- Joins the two lower servos of a humanoid's neck: the one below turns the head, the one above nods it.
- Datum: the point where the upright axis crosses the nodding axis.
- Lower servo: its output face is 51 mm below the datum, with an 8 mm pilot and four M3 threads on a 19 mm circle.
- Upper servo: 36 mm in diameter and 36 mm long, centred on the datum with its axis sideways. Its back has a 14 mm pilot and four M3 threads on a 26 mm circle. Its cable socket has to look 45° down to the rear.
- The next link swings round the upper servo, from 57.5° one way to 50° the other, with a bridge that passes 20 mm from the nodding axis.
- Load: a head of about 1.5 kg; each servo gives 7 N m at peak.
- Assembly: the lower screws go in from above, before the upper servo.
- 100 a year, indoors.

Two servo faces at right angles, 51 mm apart in height, call for an L: a round cup below and one ear beside the upper servo. I mill it in one piece from 7075 and anodise it black.

The cup's floor is 5 mm thick and sits on the lower servo's pilot. A 28 mm bore above it holds the four screw heads, which reach 12.3 mm from the axis, and leaves a straight way for the driver. The cup ends 33 mm below the nodding axis, so 15 mm stay free under the upper servo.

The ear is 6 mm thick and about 38 mm wide. Bent sideways by 7 N m, it sees 7,000 / 228 = 31 MPa below the servo. Its top is rounded to 18.5 mm, inside the 20 mm at which the next link's bridge passes.

The ear's hole pattern is turned by 45°, which points the servo's socket down to the rear. Its screw heads are sunk into the outer face.

The model, in CadQuery:

```python
"""Neck column. Its origin is on the neck's pitch axis."""

import math
import cadquery as cq


def cos(degrees):
    return math.cos(math.radians(degrees))


def sin(degrees):
    return math.sin(math.radians(degrees))


def circle_of(radius, count, first=0.5):
    """Evenly spaced spots. Half a step on, they leave the x axis free for a socket or a dowel."""
    return [(radius * cos(a), radius * sin(a)) for a in (360 / count * (k + first) for k in range(count))]


CLEARANCE = {2: 2.4, 3: 3.4, 4: 4.5, 5: 5.5, 6: 6.6}
COUNTERBORE = {2: 4.4, 3: 6.2, 4: 8, 5: 9.5, 6: 11}
LEAD_IN = 0.5
BOSS_GRIP = 3
SERVO, SERVO_PILOTS, SERVO_REAR, SERVO_BOLTS, SERVO_PAD = 36, (14, 8), circle_of(13, 4), circle_of(9.5, 4), 6  # as long as wide
NECK = 51
EAR = 19
NECK_D, NECK_BORE, NECK_FLOOR = 46, 28, 5
NECK_SOCKET = 45  # the pitch servo's socket looks so far down, out of the sweep of the link's bridge


def belt(workplane, *circles):
    """The outline of a belt laid anticlockwise round circles (u, v, r)."""
    following = [*circles[1:], circles[0]]
    angles = [
        math.atan2(v2 - v, u2 - u) - math.acos((r - r2) / math.hypot(u2 - u, v2 - v))
        for (u, v, r), (u2, v2, r2) in zip(circles, following)
    ]

    def spot(circle, angle):
        u, v, r = circle
        return u + r * math.cos(angle), v + r * math.sin(angle)

    wire = workplane.moveTo(*spot(circles[0], angles[0]))
    for circle, angle, onward in zip(following, angles, angles[1:] + angles[:1]):
        middle = angle + (onward - angle) % (2 * math.pi) / 2
        wire = wire.lineTo(*spot(circle, angle)).threePointArc(spot(circle, middle), spot(circle, onward))
    return wire.close()


def bore(body, plane, d, depth):
    """A round seat under a face, with its lead-in."""
    return (
        body.cut(cq.Workplane(plane).circle(d / 2).extrude(depth))
        .edges(cq.selectors.NearestToPointSelector(plane.origin.toTuple()))
        .chamfer(LEAD_IN)
    )


def screw_holes(body, plane, size, spots, grip, room=0):
    """Clearance holes over the face that is screwed down, counterbored from grip up to room."""
    body = body.cut(cq.Workplane(plane).pushPoints(spots).circle(CLEARANCE[size] / 2).extrude(grip))
    if room:
        body = body.cut(
            cq.Workplane(plane).workplane(offset=grip).pushPoints(spots).circle(COUNTERBORE[size] / 2).extrude(room - grip)
        )
    return body


def servo_seat(body, plane, output=False, thick=SERVO_PAD, sunk=True):
    """Pilot and screw holes for the back or the output of a servo. The plane's normal points into the link."""
    body = bore(body, plane, SERVO_PILOTS[output], thick)
    return screw_holes(body, plane, 3, SERVO_BOLTS if output else SERVO_REAR, BOSS_GRIP if sunk else thick, thick * sunk)


NECK_FACE = cq.Plane((0, 0, -NECK), (1, 0, 0), (0, 0, 1))
NECK_EAR = cq.Plane((-SERVO / 2, 0, 0), (0, cos(NECK_SOCKET), -sin(NECK_SOCKET)), (-1, 0, 0))

near, far = SERVO / 2, SERVO / 2 + SERVO_PAD

column = belt(
    cq.Workplane(NECK_FACE), (0, 0, NECK_D / 2 - 2), (4 - far, EAR - 4, 4), (4 - far, 4 - EAR, 4)
).extrude(NECK + EAR)
column = column.cut(
    cq.Workplane("XY").box(40 + near, 80, 73, centered=(False, True, False)).translate((-near, 0, -33))
)

ear = belt(cq.Workplane("YZ", origin=(-30, 0, 0)), (0, 0, EAR - 0.5), (0, -30, EAR + 3)).extrude(30)
column = column.cut(
    cq.Workplane("XY").box(30, 60, 40, centered=(False, True, False)).translate((-30, 0, -10)).cut(ear)
)

column = column.cut(
    cq.Workplane("XY", origin=(0, 0, NECK_FLOOR - NECK)).circle(NECK_BORE / 2).extrude(NECK - NECK_FLOOR)
)
column = servo_seat(column, NECK_FACE, output=True, thick=NECK_FLOOR, sunk=False)
column = servo_seat(column, NECK_EAR)

result = column
```
